The lower half of a palm-sized folding quadcopter's body carries its arms, cell, camera and board; 200,000 are needed a year. Coordinates are in mm from the floor under the centre, y to the nose, z up. The upper half meets it at z 21.4, 31.8 wide from y −37 to 44.6, with 3 mm conical spigots at (±20.5, ±28.2, 20.1) bored for 1.4 mm screws. There the arms turn on 4.2 mm bores from z 13.75 up, their 5.8 mm wide beams (underside z 15.3) swinging 110° from 25° off the cross axis to the flank. A 20 × 31.5 × 6 cell, centred at y −10 with its base at z 9.7, enters from below; its foremost 4.5 mm, a taped protection board, reach up only to z 14.5. The bay's 21.1 mm wide door latches at (0, −32.75, 11). The circuit board rests at z 21.9 with screws at (±9.7, 2), and an 8 mm square camera looks forward from (0, 33.3, 16). Behind the camera a 20 × 15 video board lies at z 11.1, centred at y 24.5. The cell plugs into a flying lead that is soldered to the circuit board. A power slider's 2.4 mm square knob moves from y −8.3 to −6.3 at z 24.9, in a window of the upper half's right flank that this part closes from below. Each rotor lifts up to 0.2 N, 16 mm from its hinge.

The part combines four bearings, a battery bay and a camera cradle, which at this volume means one injection moulding. ABS is stiff enough at 1 mm, since thrust loads each hinge with only 0.2 N × 16 mm = 3.2 N·mm.

Each arm turns on a 4 mm post, which leaves 0.2 mm of play, and rests on a 5.6 mm shoulder at z 13.7. The post's top is a conical cup for the spigot. A screw from a recess below pulls both halves into one post, held at both ends. The ear round it opens outward only where the beam sweeps, so the ends of that window stop the arm.

The cell bay's roof leaves 1.1 mm over the cell for a soft pad. Ramped stops leave 1 mm at each end of the pouch; the front one hangs 0.2 mm above the taped protection board. A 0.9 mm ledge inside the tail takes the door's latch, and posts on the bay's roof carry the board.

The flanks lean in 4° toward the belly and release freely. Only the lens window needs a slide.

The model, in FreeCAD:

```python
"""Lower shell."""

import math
import FreeCAD as App
import Part
from FreeCAD import Vector

HINGE_X, HINGE_Y = 20.5, 28.2
ARM_OPEN = 25  # degrees from the cross axis
FOLD = 110  # degrees toward the flank
WALL = 1
THIN = 0.9
LEAST_DRAFT = 0.6
BELLY_Z, SPLIT_Z, BELLY_R = 8.5, 21.4, 2.5
FLANK = [(15.7, -15), (15.9, -4), (15.9, 7), (15.6, 18), (14.9, 26.5), (13.9, 32.5), (12, 37.3), (8.2, 40.7), (3.8, 43.5), (0, 44.6)]
HULL_PLAN = ((0, -37), (5.2, -36.6), (9.3, -35.3), (12.2, -33), (14, -29.8), (15.1, -25.5), *FLANK)
HULL_TAPER = 4  # degrees, the flanks lean in toward the belly
CHIN_FROM, CHIN_BACK = 20, 4  # the chin falls back under the nose
BELLY_VENTS, BELLY_VENT = [(-8, 22), (8, 22)], (9, 1.2)
GUIDE_Y, GUIDE = (-16, 9), (1, 1.2)  # ribs that line up the shells: thickness and overlap
EAR_D, NECK_WIDTH, NECK_LENGTH = 12.2, 9.6, 10
NECK_BLEND = 3
EAR_BOTTOM = 11.5
EAR_SILL = 14.4
POST_D = 4
POST_JOINT = 20.1
SPIGOT = (3, 2.2, 1)  # the cone that centres the two halves of each hinge post: root, tip and length
SEAT_D, SEAT_Z, HEAD_D, HEAD_Z = 5.6, 13.7, 3.1, 12.9  # thrust seat and screw recess
PILOT_D = 1.1
CLEAR_D = 1.6
BOSS_D = 3.2
BEAM_WIDTH = 5.8
BAY_HALF, BAY_TAIL, BAY_NOSE, BAY_ROOF = 10.7, -28.3, 5.5, 16.8
DOOR_WALL = 1.2
DOOR_END = 14
DOOR_LIP = 12.4
CLIP_WIDTH = 9
LEDGE_Y, LEDGE_Z, LEDGE_DEPTH = -32.75, 11, 0.9  # the shell's ledge for the door's latch
CELL_SIZE, CELL_Y, CELL_TAPE = (20, 31.5, 6), -10, 4.5  # pouch cell 602030
CELL_PLAY, CELL_RAMP = 1, 0.6  # room at each end of the pouch, and the lead-in of the stops there
CELL_Z = BELLY_Z + DOOR_WALL  # the cell lies on the door, and squeezes the pad above it by a third
BOARD_SIZE, BOARD_Z = (25, 42, 0.8), 21.9
BOARD_TOP = BOARD_Z + BOARD_SIZE[2]
BOARD_SCREWS, BOARD_RESTS = [(-9.7, 2), (9.7, 2)], [(-4, -19.5), (4, -19.5)]
LEAD_POST, LEAD_POST_D = (3, 2), 2.4  # the flying lead runs round it, so that a pull doesn't reach the solder
CAMERA_SIDE = 8
CAMERA_BACK = 33.3
CAMERA_DEPTH = 4.5
CAMERA_Z = 16
LENS_D = 6
CAMERA_PLAY = 0.2  # between the camera's body and the stops ahead of it
VIDEO_SIZE = (20, 15, 0.8)
VIDEO_Y = 24.5
KNOB, KNOB_Y, KNOB_OUT = 2.4, -8.3, 17.7
SWITCH_SIZE = (8.6, 4.4, 4.5)
SWITCH_TRAVEL = 2
SWITCH_Y, KNOB_Z = KNOB_Y + SWITCH_TRAVEL / 2, BOARD_TOP + SWITCH_SIZE[1] / 2
SLIDER_X = 13.2
KNOB_PLAY = 0.35


def slope(degrees):
    return math.tan(math.radians(degrees))


def polar(radius, degrees):
    return radius * math.cos(math.radians(degrees)), radius * math.sin(math.radians(degrees))


def both_sides(half):
    return [*half, *((-p[0], *p[1:]) for p in half[::-1] if p[0])]


def block(x0, x1, y0, y1, z0, z1):
    return Part.makeBox(abs(x1 - x0), abs(y1 - y0), abs(z1 - z0), Vector(min(x0, x1), min(y0, y1), min(z0, z1)))


def ring_of(points):
    return Part.makePolygon([Vector(*p) for p in points], True)


def rib(x0, x1, y0, y1, root, tip):
    """A block that narrows from its root to its tip."""
    (x0, x1), (y0, y1), lean = sorted((x0, x1)), sorted((y0, y1)), abs(tip - root) * slope(LEAST_DRAFT)
    return Part.makeLoft([ring_of([(x0 + d, y0 + d, z), (x1 - d, y0 + d, z), (x1 - d, y1 - d, z), (x0 + d, y1 - d, z)]) for d, z in ((0, root), (lean, tip))], True, True)


def peg(d, root, tip, at=(0, 0)):
    """A round boss or core pin, d across at its root."""
    length = abs(tip - root)
    return Part.makeCone(d / 2, d / 2 - length * slope(LEAST_DRAFT), length, Vector(*at, root), Vector(0, 0, math.copysign(1, tip - root)))


def turned(profile):
    """A solid of revolution about Z from its corners (radius, height)."""
    return Part.Face(ring_of([(r, 0, z) for r, z in profile])).revolve(Vector(0, 0, 0), Vector(0, 0, 1), 360)


def across(profile, half):
    """A prism along X, half to each side, from its corners (y, z)."""
    return Part.Face(ring_of([(-half, y, z) for y, z in profile])).extrude(Vector(2 * half, 0, 0))


def loop(points, span=6):
    """A smooth closed curve through the points, in edges of span points each."""
    whole = Part.BSplineCurve()
    whole.interpolate(Points=[Vector(*p) for p in points], PeriodicFlag=True, Parameters=[float(k) for k in range(len(points) + 1)])
    whole.setNotPeriodic()
    edges = []
    for k in range(0, len(points), span):
        piece = whole.copy()
        piece.segment(k, k + span)
        edges.append(piece.toShape())
    return Part.Wire(edges)


def plan_points(half, inset=0, count=48):
    """Evenly spaced points on a smooth outline, symmetric about Y, moved inward by inset."""
    curve = Part.BSplineCurve()
    curve.interpolate(Points=[Vector(x, y, 0) for x, y in both_sides(half)], PeriodicFlag=True)
    edge = curve.toShape()
    places = [edge.getParameterByLength(edge.Length * k / count) for k in range(count)]
    spots = [(edge.valueAt(u), edge.tangentAt(u)) for u in places]
    return [(p.x - inset * t.y, p.y + inset * t.x) for p, t in spots]


def hinge_place(sx, sy):
    """The hinge's axis, with X along the open arm."""
    angle = math.degrees(math.atan2(sy * slope(ARM_OPEN), sx))
    return App.Placement(Vector(sx * HINGE_X, sy * HINGE_Y, 0), App.Rotation(Vector(0, 0, 1), angle))


def at_corners(shape):
    """A shape drawn at the right nose hinge, mirrored to all four."""
    mirrored = shape.mirror(Vector(0, 0, 0), Vector(0, 1, 0))
    return [(shape if sx == sy else mirrored).transformed(hinge_place(sx, sy).toMatrix()) for sx in (1, -1) for sy in (1, -1)]


def hull_ring(z, inset):
    return loop([(x, y, z) for x, y in plan_points(HULL_PLAN, inset)])


def tub(wall=0):
    """The lower shell's skin, or the room inside it."""
    bottom, top, rings = BELLY_Z + wall, SPLIT_Z + wall, []
    for z in (bottom, top):
        back = CHIN_BACK * (SPLIT_Z - z + wall / 2) / (SPLIT_Z - BELLY_Z)
        spots = plan_points(HULL_PLAN, wall + (SPLIT_Z - z) * slope(HULL_TAPER))
        rings.append(loop([(x, y - back * (max(y - CHIN_FROM, 0) / (HULL_PLAN[-1][1] - CHIN_FROM)) ** 2, z) for x, y in spots]))
    solid = Part.makeLoft(rings, True, True)
    return solid.makeFillet(BELLY_R - wall, [e for e in solid.Edges if e.CenterOfMass.z < bottom + 0.01])


def ear(wall, root, tip):
    """A round ear on its neck, or the room inside it."""
    half = NECK_WIDTH / 2 - wall
    solid = peg(EAR_D - 2 * wall, root, tip).fuse(rib(-NECK_LENGTH, 0, -half, half, root, tip)).removeSplitter()
    if wall:
        return solid
    middle = (root + tip) / 2
    return solid.makeFillet(NECK_BLEND, [e for e in solid.Edges if abs(e.CenterOfMass.z - middle) < 0.1 and -EAR_D / 2 < e.CenterOfMass.x < 0])


def arm_window():
    """The room that the beam sweeps in the lower ear; its ends are the stops."""
    half, reach, rings = BEAM_WIDTH / 2, EAR_D * 0.7, []
    for z, grow in ((EAR_SILL, -0.06), (SPLIT_Z + 1, 0.04)):
        side, (cos, sin) = half + grow, polar(1, -FOLD)
        folded = [(x * cos + side * sin, x * sin - side * cos) for x in (reach, 2)]
        rings.append(ring_of([(x, y, z) for x, y in [(2, side), (reach, side), polar(reach * 1.2, -FOLD / 2), *folded]]))
    return Part.makeLoft(rings, True, True)


def hull_half(y, inset):
    """Half the hull's width at y."""
    side = sorted(plan_points(HULL_PLAN, inset)[:25], key=lambda p: p[1])
    (x0, y0), (x1, y1) = next((a, b) for a, b in zip(side, side[1:]) if b[1] > y)
    return x0 + (x1 - x0) * (y - y0) / (y1 - y0)


def knob_window(z0, z1, less=0):
    half = (KNOB + SWITCH_TRAVEL) / 2 + KNOB_PLAY - less
    return rib(SLIDER_X, KNOB_OUT, SWITCH_Y - half, SWITCH_Y + half, z0, z1)


def door_room(top=DOOR_LIP):
    return rib(-BAY_HALF, BAY_HALF, HULL_PLAN[0][1] - 2, DOOR_END, BELLY_Z - 0.1, top)


def lens_window():
    return Part.makeCone(LENS_D / 2 + 0.1, LENS_D / 2 + 0.4, 7, Vector(0, CAMERA_BACK + CAMERA_DEPTH + 1, CAMERA_Z), Vector(0, 1, 0))


def vent(x, y):
    """A slot through the belly, long in Y."""
    r, reach = BELLY_VENT[1] / 2, (BELLY_VENT[0] - BELLY_VENT[1]) / 2
    tail, nose = Vector(x, y - reach, BELLY_Z), Vector(x, y + reach, BELLY_Z)
    side, ahead = Vector(r, 0, 0), Vector(0, r, 0)
    outline = [
        Part.LineSegment(tail + side, nose + side),
        Part.Arc(nose + side, nose + ahead, nose - side),
        Part.LineSegment(nose - side, tail - side),
        Part.Arc(tail - side, tail - ahead, tail + side),
    ]
    return Part.Face(Part.Wire([c.toShape() for c in outline])).extrude(Vector(0, 0, WALL))


floor, roof, wide = BELLY_Z + WALL, BAY_ROOF + THIN, BAY_HALF + WALL
shell = tub().fuse(at_corners(ear(0, SPLIT_Z, EAR_BOTTOM)))
shell = shell.cut(tub(WALL))
shell = shell.cut(at_corners(ear(THIN + 0.05, SPLIT_Z + 0.1, EAR_BOTTOM + WALL)))
shell = shell.cut(at_corners(arm_window()))
# lower halves of the hinge posts, with seats for the upper half's cones, screwed from below
seat, post, (root, tip, length) = SEAT_D / 2, POST_D / 2, SPIGOT
shell = shell.fuse(at_corners(turned([(0, EAR_BOTTOM + 0.5), (seat + 0.06, EAR_BOTTOM + 0.5), (seat, SEAT_Z), (post, SEAT_Z), (post - 0.06, POST_JOINT - 0.2), (post - 0.2, POST_JOINT),
                                      (root / 2 + 0.05, POST_JOINT), (tip / 2, POST_JOINT - length - 0.1), (0, POST_JOINT - length - 0.1)])))
shell = shell.cut(at_corners(peg(HEAD_D, EAR_BOTTOM, HEAD_Z).fuse(peg(CLEAR_D + 0.1, POST_JOINT, EAR_BOTTOM))))
# cell bay, open to the belly, with a ramped stop for each end of the cell
shell = shell.fuse(rib(-wide, wide, BAY_TAIL, BAY_NOSE, floor - 0.3, roof).cut(door_room(BAY_ROOF)))
shell = shell.cut(door_room())
cell_tail, cell_top = CELL_Y - CELL_SIZE[1] / 2, CELL_Z + CELL_SIZE[2]
stops = []
for end, way, depth in ((cell_tail, -1, 2.5), (cell_tail + CELL_SIZE[1] - CELL_TAPE, 1, 2.1)):
    corners = [(0, BAY_ROOF), (0, cell_top), (CELL_RAMP, BAY_ROOF - depth), (CELL_RAMP + 0.7, BAY_ROOF - depth), (CELL_RAMP + 0.75, BAY_ROOF)]
    stops.append(across([(end + way * (CELL_PLAY + y), z) for y, z in corners], 4))
shell = shell.fuse(stops)
# ledge for the door's latch, hung from the tail wall
back = LEDGE_Y - LEDGE_DEPTH
shell = shell.fuse(across([(LEDGE_Y, LEDGE_Z), (back, LEDGE_Z), (back - 0.05, DOOR_LIP + WALL), (back - 2.1, DOOR_LIP + WALL), (back - 2.1, DOOR_LIP), (back - WALL, DOOR_LIP),
                           (back - WALL + 0.05, LEDGE_Z - WALL), (LEDGE_Y - 0.3, LEDGE_Z - WALL), (LEDGE_Y, LEDGE_Z - WALL + 0.3)], CLIP_WIDTH / 2))
shell = shell.fuse([block(side * (BAY_HALF - 1.5), side * wide, DOOR_END - 3, DOOR_END - 0.5, floor, CELL_Z + THIN).cut(door_room(CELL_Z)) for side in (-1, 1)])
# posts for the flight board
shell = shell.fuse([peg(BOSS_D, roof, BOARD_Z, at) for at in BOARD_SCREWS] + [peg(1.6, roof, BOARD_Z, at) for at in BOARD_RESTS] + [peg(LEAD_POST_D, roof, BOARD_Z, LEAD_POST)])
shell = shell.cut([peg(PILOT_D + 0.04, BOARD_Z, roof + 0.1, at) for at in BOARD_SCREWS])
# two ribs place the video board
shell = shell.fuse([rib(side * (VIDEO_SIZE[0] / 2 + 0.15), side * (VIDEO_SIZE[0] / 2 + 0.15 + WALL), VIDEO_Y - 2.5, VIDEO_Y + 2.5, floor - 0.3, floor + 3) for side in (-1, 1)])
# camera cradle, a stop on the chin at each side of the lens, and the lens window
half = CAMERA_SIDE / 2 + 0.1
shell = shell.fuse([rib(side * half, side * (half + WALL), CAMERA_BACK, CAMERA_BACK + 3.5, floor - 0.3, CAMERA_Z) for side in (-1, 1)])
shell = shell.fuse(rib(-half - 0.5, half + 0.5, CAMERA_BACK + 1.3, CAMERA_BACK + 1.3 + THIN, floor - 0.3, CAMERA_Z - CAMERA_SIDE / 2))
stop, beside = CAMERA_BACK + CAMERA_DEPTH + CAMERA_PLAY, LENS_D / 2 + 0.25
mid_wall = tub(WALL / 2)
shell = shell.fuse([rib(side * beside, side * (beside + WALL), stop, HULL_PLAN[-1][1], floor - 0.3, CAMERA_Z - 1).common(mid_wall) for side in (-1, 1)])
shell = shell.cut(lens_window())
shell = shell.cut([vent(x, y) for x, y in BELLY_VENTS])
# guides for the upper half, and the sill of the slider's window
for y in GUIDE_Y:
    inside = hull_half(y, WALL + 0.2)
    for side in (-1, 1):
        shell = shell.fuse(rib(side * (inside - 1.2), side * (inside + 0.6), y - GUIDE[0] / 2, y + GUIDE[0] / 2, floor - 0.3, SPLIT_Z).common(mid_wall))
        shell = shell.fuse(rib(side * (inside - 1.1), side * inside, y - 0.39, y + 0.39, SPLIT_Z, SPLIT_Z + GUIDE[1]))
sill = Part.makeLoft([hull_ring(SPLIT_Z, 0.03), hull_ring(KNOB_Z, 0.1)], True, True)
sill = sill.cut(Part.makeLoft([hull_ring(SPLIT_Z - 1, WALL), hull_ring(KNOB_Z + 1, WALL - 0.05)], True, True))
shell = shell.fuse(sill.common(knob_window(SPLIT_Z, KNOB_Z - KNOB / 2 - KNOB_PLAY, 0.1)))

result = shell.removeSplitter()
Part.show(result)
```
